This plate ties a compactor's mould clamps to its base. Datum: the mould's axis; x right, y back, mm.

The base plate below is 350 wide and has M10 threads at x ±110, y -44 and 66, and at x 0, y ±103, plus 8 mm dowels at x ±55, y 0. On top lies the mould's shoe, 168 across, with an arm to each thread at x 0; its screws pass through your part.

Four upright bars, 35 wide and 8 thick, stand on it with their inner faces 94 from the axis, at 8, 45, 188 and 225 degrees from x. Those at 8 and 188 have an 8 mm rib behind, reaching out to 152, and hold the tall mould; the other two hold the short one. Each bar in use pulls up with 3 kN, at 112 from the axis. The column's foot begins at y 140.

Wet material gets spilled here. 40 a year.

The bars pull upward and the base screws hold down, so the plate works in bending between them. On each side 3 kN acts between two screws 110 mm apart, about 82 N m, on a strip some 80 mm wide outside the shoe. At 10 mm thick that gives about 62 MPa. At 5 mm it would be four times as much, about where S235 yields.

The bars at 45 and 225 have less plate outside the shoe, but the mould presses the shoe down right beside them. Their clamps pull 28 mm outside the shoe's edge: 84 N m on a strip some 55 mm wide, about 92 MPa. At 10 mm that holds too.

I laser-cut it from S235, weld the bars and ribs on, and powder coat the lot against the wet.

The outline follows what stands on it: wings to x ±172 under the ribs, and a rounded point at front and back round the shoe's screws. The back point ends at about y 125, clear of the column's foot.

The screw holes are 11 mm. The dowel holes are 8.2 mm, so the plate drops easily over its dowels, as long as these holes are plugged for the coating: 0.1 mm of powder on the wall would leave only 8.0 mm. The outer edges are broken 0.3 mm for the hands that work there.

The part in CadQuery (millimetres):

```python
"""Seat plate."""

import cadquery as cq

SIDES = (-1, 1)
BREAK = 0.3  # edge break of the outline
CLEAR = {3: 3.4, 4: 4.5, 5: 5.5, 6: 6.6, 8: 9, 10: 11, 12: 14}
SEAT_T = 10
SEAT_OUTLINE = [(0, -144, 24), (96, -60), (152, -60, 6), (172, 20, 10), (152, 92, 6), (40, 92), (0, 134, 20)]  # right half
SEAT_BOLTS = [(s * 110, y) for s in SIDES for y in (-44, 66)]
SEAT_DOWELS = [(s * 55, 0) for s in SIDES]
SHOE_BOLT_Y = 103
SHOE_BOLTS = [(0, s * SHOE_BOLT_Y) for s in SIDES]


def both_sides(half):
    """An outline that is symmetric about y, from its right half."""
    return half + [(-p[0], *p[1:]) for p in reversed(half) if p[0]]


def slab(points, thickness):
    """A prism on XY; a third number rounds that corner."""
    body = cq.Workplane("XY").polyline([p[:2] for p in points]).close().extrude(thickness)
    for x, y, radius in (p for p in points if len(p) == 3):
        corner = cq.selectors.NearestToPointSelector((x, y, thickness / 2))
        body = body.edges("|Z").edges(corner).fillet(radius)
    return body


result = (
    slab(both_sides(SEAT_OUTLINE), SEAT_T)
    # Breaks the outline of a prism at both ends
    .faces("|Z")
    .edges()
    .chamfer(BREAK)
    .faces(">Z")
    .workplane(origin=(0, 0, 0))
    .pushPoints(SEAT_BOLTS + SHOE_BOLTS)
    .hole(CLEAR[10])
    .faces(">Z")
    .workplane(origin=(0, 0, 0))
    .pushPoints(SEAT_DOWELS)
    .hole(8.2)
)
```
